This closes the underside of a pipe crawler's hull, over the bay where the motors are taken out. 80 a year.

Measure from the front edge of the hull's joint face, on the centre line. The face is 128 wide and 338 long. The bay's opening is 100 wide, from 14 to 325 mm, with a 2 mm O-ring in the hull just outside it. M4 threads, 8 deep, lie 58.5 either side at 15, 67.5, 120, 172.5, 225 and 277.5 mm, and 28 either side at 5.5 and 332.5 mm.

The bay holds 0.5 bar of nitrogen, and 1 bar at test. The plate passes over stones in dirty water; it and its screws may hang 20 mm below the joint at most.

A flat sheet does this job, because the hull already carries the O-ring's groove and the threads. I have it laser cut from 6061 and anodised: outline with 4 mm corners, and sixteen 4.5 mm holes.

Thickness is the one real choice. Treat the plate as a long strip held at the screw rows, 117 mm apart. At the 1 bar test, 4 mm gives 0.75 × 0.1 × 117² / 4² = 64 MPa, and it bows about 0.6 mm in the middle. A 2 mm sheet would see 257 MPa, close to yield, and would bow far enough to ease off the seal.

The pressure pulls with 0.1 × 100 × 311 = 3.1 kN, about 200 N a screw. Low-headed M4 × 10 screws leave 6 mm in the hull's threads. Plate and heads together hang little more than 6 mm below the joint.

CAD program (CadQuery, mm):

```python
"""Belly plate. The front edge, from which the brief measures, is at y = -120, and y grows toward the rear; the top face, z = 4, lies against the hull."""

import cadquery as cq

SIDES = (-1, 1)  # right, left
CLEAR = {2: 2.4, 2.5: 2.9, 3: 3.4, 4: 4.5, 5: 5.5, 6: 6.6}
WHEELBASE = 315
HULL_X = 64
TAIL_Y = 218
GAP_Y = -120
EDGE_R = 4
BELLY_T = 4
BELLY_SCREWS = [(s * 58.5, k * WHEELBASE / 6) for s in SIDES for k in range(-2, 4)] + [(s * 28, y) for s in SIDES for y in (GAP_Y + 5.5, TAIL_Y - 5.5)]


plate = (
    cq.Workplane("XY")
    .center(0, (GAP_Y + TAIL_Y) / 2)
    .rect(2 * HULL_X, TAIL_Y - GAP_Y)
    .extrude(BELLY_T)
    .edges("|Z")
    .fillet(EDGE_R)
    .faces(">Z")
    .workplane(origin=(0, 0, 0))
    .pushPoints(BELLY_SCREWS)
    .hole(CLEAR[4])
)

result = plate
```
